- Job: holds the steering pivot of a 314 kg self-driving cart in its deck plate.
- Datum: the deck's top face, on the pivot axis.
- Deck: 8 mm thick, with a hole of 75.5 mm and four M8 threads on a 92 mm circle.
- Two 6206 bearings (30 x 62 x 16 mm) sit at -24 to -8 mm and +40 to +56 mm. A 38 mm spacer sleeve joins their inner rings.
- The steering head comes up from below; everything else is fitted from above.
- Loads: 1.6 kN upward from the front wheels; 800 N sideways at the floor, 272 mm below the datum; and blows of 4.6 kN sideways on a lever 65 mm above it.
- Indoor use, 400 a year.

The worst blow loads the upper bearing with 4.6 x 81/64 = 5.8 kN, so both outer rings need firm seats in one stiff body. It is turned from free-cutting steel, from both ends, with a bearing seat in each.

The seats are 61.98 mm, a press fit. Between them the bore narrows to 54 mm. This leaves a 4 mm shoulder behind each bearing and clears the spacer. Short chamfers lead the rings in.

The body is 75 mm across, which drops into the deck with 0.25 mm all round and leaves 6.5 mm of wall outside the bearings. A flange of 110 x 12 mm lies on the deck, so the housing goes in and is screwed down from above. The wheels push it upward with 400 N on each M8 screw. The worst blow tilts it with 4.6 kN x 65 mm = 300 N m. It comes in line with two opposite screws, and so adds 300 N m / 92 mm = 3.3 kN on one of them; an M8 carries that easily. The 92 mm screw circle leaves 2 mm between a 13 mm screw head and the body.

It is zinc plated, with the seats masked.

CAD program (build123d, mm):

```python
"""Kingpin housing. Seats, N7, for two 6206 bearings. Drawn upright from its lower end, which lies 24 mm below the deck's top face."""

import math
from build123d import *

HOUSING_L = 80
HOUSING_PCD = 92


def polar(r, angle, about=(0, 0)):
    return (about[0] + r * math.cos(math.radians(angle)), about[1] + r * math.sin(math.radians(angle)))


def outline(corners, plane=Plane.XY):
    """A sketch through corners (x, y) or (x, y, radius)."""
    with BuildSketch() as sketch:
        area = sum(a[0] * b[1] - a[1] * b[0] for a, b in zip(corners, corners[1:] + corners[:1]))
        Polygon(*[p[:2] for p in corners][::1 if area > 0 else -1], align=None)
        for p in corners:
            if p[2:] and p[2]:
                fillet(sketch.vertices().sort_by_distance((*p[:2], 0))[0], p[2])
    return plane * sketch.sketch


def circles(spots, d, plane=Plane.XY):
    with BuildSketch(plane) as sketch:
        with Locations(*spots):
            Circle(d / 2)
    return sketch.sketch


def pierce(spots, d, plane=Plane.XY, reach=500):
    """Holes square to the plane, reaching so far to each side of it."""
    extrude(circles(spots, d, plane), amount=reach, both=True, mode=Mode.SUBTRACT)


def turned(*profile):
    """A body of revolution about z, from its half section (radius, z)."""
    with BuildPart() as part:
        revolve(outline(list(profile), Plane.XZ), Axis.Z)
    return part.part


KINGPIN_HOUSING = [(27, 16), (30.99, 16), (30.99, 0.5), (31.5, 0), (37, 0), (37.5, 0.5), (37.5, 24), (55, 24), (55, 35.5), (54.5, 36), (37.5, 36),
                   (37.5, HOUSING_L - 0.5), (37, HOUSING_L), (31.5, HOUSING_L), (30.99, HOUSING_L - 0.5), (30.99, HOUSING_L - 16), (27, HOUSING_L - 16)]

with BuildPart() as housing:
    add(turned(*KINGPIN_HOUSING))
    pierce([polar(HOUSING_PCD / 2, a) for a in range(45, 360, 90)], 9)

result = housing.part
```
